- A robot tool has a hanging leg and a level carrier, joined at the leg's lower end by a single M8 bolt along the leg. This part braces the corner and keeps the carrier from turning about that bolt.
- Both members are 30 x 30 mm slotted profile. The slots lie on the centre line, 8.2 mm wide at the mouth, with lips 2.2 mm thick. M5 slot nuts fit them.
- Datum: the inner corner, where the leg's rear face meets the carrier's top.
- Room from the datum: 270 mm up the leg, 240 mm back along the carrier.
- Loads: up to 240 N along the carrier, 22 mm below its axis. Fingertips 178 mm ahead of the leg's axis, or 228 mm with the gripper slid out, may be knocked sideways.
- Made at twelve a year.

A single bolt resists turning only by friction, so the brace has to lock the angle by shape. Tongues 8 mm wide and 1.8 mm high run along both edges and fill the slot mouths of leg and carrier. They stay within the 2.2 mm lips, and their ends slope so that both enter together when the part is pushed into the corner.

It is a solid triangular web, 142 mm up the leg and 92 mm along the carrier, milled from 16 mm 6061-T6 plate. The width leaves 4 mm of flat shoulder on each side of the tongue to bear on the profile.

Each edge ends in an 8 mm thick tab with one 5.5 mm hole for an M5 screw. The tongue stops 20 mm short of the tab's end, where the slot nut sits, and the web stays clear of the screw's axis, so a straight key reaches it. One flank of the tongues is cut in each set-up.

CAD program (FreeCAD, mm):

```python
"""Near gusset, lying on its side: from the inner corner x runs back along the carrier, y up the leg, and z through the thickness from one side face."""

import FreeCAD as App
import Part
from FreeCAD import Vector

X, Y, Z = Vector(1, 0, 0), Vector(0, 1, 0), Vector(0, 0, 1)
CLEARANCE = {3: 3.4, 4: 4.5, 5: 5.5, 6: 6.6, 8: 9}
GUSSET_H, GUSSET_L, GUSSET_T, GUSSET_TAB, GUSSET_SEAT = (142, 107), (92, 78), 16, 8, 20
TONGUE_W, TONGUE_H, TONGUE_FROM, TONGUE_RAMP = 8, 1.8, 8, 7  # in the profiles' slots


def prism(corners, z, thickness):
    """A polygon of (u, v), extruded up from z; a third number rounds that corner."""
    points = [Vector(c[0], c[1], z) for c in corners]
    solid = Part.Face(Part.makePolygon(points + points[:1])).extrude(Z * thickness)
    for u, v, *radius in corners:
        if radius:
            middle = Vector(u, v, z + thickness / 2)
            edges = [e for e in solid.Edges if e.CenterOfMass.distanceToPoint(middle) < 1e-4]
            solid = solid.makeFillet(radius[0], edges)
    return solid


def gusset(height, length):
    plate = prism([(0, 0, 1), (length, 0, 1), (length, GUSSET_TAB, 1), (length - GUSSET_SEAT, GUSSET_TAB, 4), (GUSSET_TAB, height - GUSSET_SEAT, 4), (GUSSET_TAB, height, 1), (0, height, 1)], 0, GUSSET_T)

    def tongue(end):
        return [(TONGUE_FROM, 0), (TONGUE_FROM + TONGUE_RAMP, -TONGUE_H), (end - GUSSET_SEAT - TONGUE_RAMP, -TONGUE_H), (end - GUSSET_SEAT, 0)]

    for edge in (tongue(length), [(v, u) for u, v in tongue(height)]):
        plate = plate.fuse(prism(edge, (GUSSET_T - TONGUE_W) / 2, TONGUE_W))
    plate = plate.removeSplitter()

    for base, direction in (
        (Vector(0, height - GUSSET_TAB, GUSSET_T / 2), X),
        (Vector(length - GUSSET_TAB, 0, GUSSET_T / 2), Y),
    ):
        plate = plate.cut(Part.makeCylinder(CLEARANCE[5] / 2, GUSSET_TAB, base, direction))
    return plate


result = gusset(GUSSET_H[0], GUSSET_L[0])
Part.show(result)
```
